When a robot is calibrated, a laser tracker's target sits on a small bare flat milled into its round shoulder. For the rest of the robot's life that flat needs a guard against knocks, paint and coolant.

- The flat is 87 mm from the shoulder's turning axis. It is about 37 mm wide and 16 mm high.
- Two M4 threads, 20 mm apart on its centre line, hold first the target and then the guard.
- As the shoulder turns, the flat passes a fixed stop whose sleeve comes to 92 mm from the axis, level with the flat's lower part. The sleeve ends 5 mm below the threads' centre line. Above it the stop's bare pin, 94 mm from the axis, rises to 1 mm above that line.
- It is removed with a hand tool for recalibration.
- 1,000 a year.

Nothing but a knock loads this guard, so a flat piece of DC01 sheet is enough, laser cut and zinc plated.

At 32 × 14 mm it covers both threads and most of the flat, with 1 mm free above and below. The corners are R2. Two 4.5 mm holes, 20 mm apart, take M4 × 8 button head screws (ISO 7380).

The passing stop limits thickness. With 2 mm of sheet the outer face is 89 mm from the axis, and its ends, 16 mm to each side, are at √(89² + 16²) = 90.4 mm. That clears the sleeve by 1.6 mm. A 4 mm plate would reach 92.4 mm and strike it.

The screw heads stand out further than the plate. Button heads are 2.2 mm high and 7.6 mm wide, so they reach 92.0 mm from the axis. They pass 1.2 mm above the sleeve and clear the pin by 2 mm. Cap heads, 4 mm high, would reach 93.9 mm and all but touch the pin, so they must not be used here.

The part in CadQuery (millimetres):

```python
"""Zero plate. It guards the bare flat that carries the laser tracker's target when the arm is calibrated.

The origin is the middle of the face that lies on the flat, 87 mm from the shoulder's turning axis; z points away from that axis.
"""

import cadquery as cq

CLEAR = {4: 4.5}  # ISO 273, medium
ZERO_W = 32
ZERO_H = 14
ZERO_T = 2
ZERO_PITCH = 20

result = (
    cq.Workplane("XY")
    .box(ZERO_W, ZERO_H, ZERO_T, centered=(True, True, False))
    .edges("|Z")
    .fillet(2)
    .faces(">Z")
    .workplane(origin=(0, 0, ZERO_T))
    .rarray(ZERO_PITCH, 1, 2, 1)
    .hole(CLEAR[4])
)
```
